Two cables leave a motor sideways through its rear cover. This piece seals the exit and takes the strain.

- Cover wall: 54 mm inside, 57 mm outside diameter. A notch 18 mm wide starts 12.5 mm behind the bell's back face and is open to the cover's rim, 1.5 mm ahead of that face.
- The cover slides on lengthwise after the cables are in place; the bell then closes the notch.
- Polyurethane jackets of 7 and 5.5 mm diameter cross the wall 7.5 mm behind the bell's face, 4 mm to one side of the notch's middle and 4.5 mm to the other.
- Free room from 22 mm radius inside to 31 mm outside. The cover's floor lies 15 mm behind the bell's face.
- Each cable takes a 50 N pull, and some twist, without moving its plug.
- Up to 105 °C. Moulds open and shut only. 2,000 a year.

A pull must end in the cover, so the piece has to grip the jackets and hook behind the wall. TPU moulded directly on to polyurethane jackets fuses with them, which does away with clamps. The two-plate mould parts in the plane of both cables, so it opens without slides; the faces have 0.5° of draft.

Inside the wall a flange overlaps the notch by 2 mm at both sides and at its closed end. That is about 94 mm², so 50 N presses with 0.5 MPa. Outside, a lip 1.2 mm thick overlaps the sides by 1.2 mm and stops the piece from being pushed in. Between them lie grooves into which the notch slides.

Ahead of the cables the body fills the rest of the notch, up to the bell's face inside and the rim outside, so the bell shuts it in. At least 1.5 mm of TPU surrounds each jacket within the notch.

CAD program (CadQuery, mm):

```python
"""Cable grommet. Moulded on to both polyurethane jackets, to which it fuses; all three are of a grade for 105 C. The cover's notch slides into its grooves, and the rear bell shuts it in.

The origin is on the motor's axis, in the plane of both cables, 7.5 mm behind the bell's back face; x points out through the notch, z to the bell.
X_... are measured from the cover's rear face.
"""

import cadquery as cq

MOTOR_D = 57
COVER_L = 19
X_REAR_BELL = COVER_L
COVER_BORE = 54
BOLT_R = 23.5  # circle of the tie screws and cover screws
X_CABLES = 10
POWER_D, POWER_Y, SIGNAL_D, SIGNAL_Y = 7, 4, 5.5, -4.5  # each jacket, and its place beside the grommet's middle
JACKETS = ((POWER_D, POWER_Y), (SIGNAL_D, SIGNAL_Y))
X_OUTLET, OUTLET_W = 5, 18  # notch for the grommet, open to the rim
JACKET_END, GROMMET_FLANGE, GROMMET_LIP, GROMMET_DRAFT = 23.5, 2, 1.2, 0.5
REAR_SPIGOT_L = 1.5
X_BELL_BACK = X_REAR_BELL - REAR_SPIGOT_L


def grommet_band(inside, outside, half_width):
    """A piece of a ring, in the cables' plane."""
    band = (
        cq.Sketch()
        .push([(JACKET_END + MOTOR_D / 2, 0)])
        .rect(MOTOR_D, 2 * half_width)
        .reset()
        .circle(outside, mode="i")
        .circle(inside, mode="s")
        .clean()
    )
    return cq.Workplane("XY").placeSketch(band)


bore, wall, half = COVER_BORE / 2, MOTOR_D / 2, OUTLET_W / 2
beside, bell, rim = X_CABLES - X_OUTLET, X_BELL_BACK - X_CABLES, COVER_L - X_CABLES
flange, lip = grommet_band(BOLT_R - 1, bore, half + GROMMET_FLANGE), grommet_band(wall, wall + GROMMET_LIP, half + GROMMET_LIP)
neck = grommet_band(bore - 1, wall + GROMMET_LIP / 2, half)

grommet = cq.Workplane("XY")
for band, rearward, forward in ((flange, beside + GROMMET_FLANGE, bell), (neck, beside, beside), (lip, beside, beside)):
    grommet = grommet.union(band.extrude(rearward, taper=GROMMET_DRAFT).mirror("XY"))
    grommet = grommet.union(band.extrude(forward, taper=GROMMET_DRAFT))
for inside, forward in ((bore - 1, bell), (bore, rim)):  # fills the rest of the notch
    grommet = grommet.union(grommet_band(inside, wall, half).extrude(forward, taper=GROMMET_DRAFT))
for d, y in JACKETS:
    grommet = grommet.cut(cq.Workplane("YZ").center(y, 0).circle(d / 2).extrude(MOTOR_D))

result = grommet
```
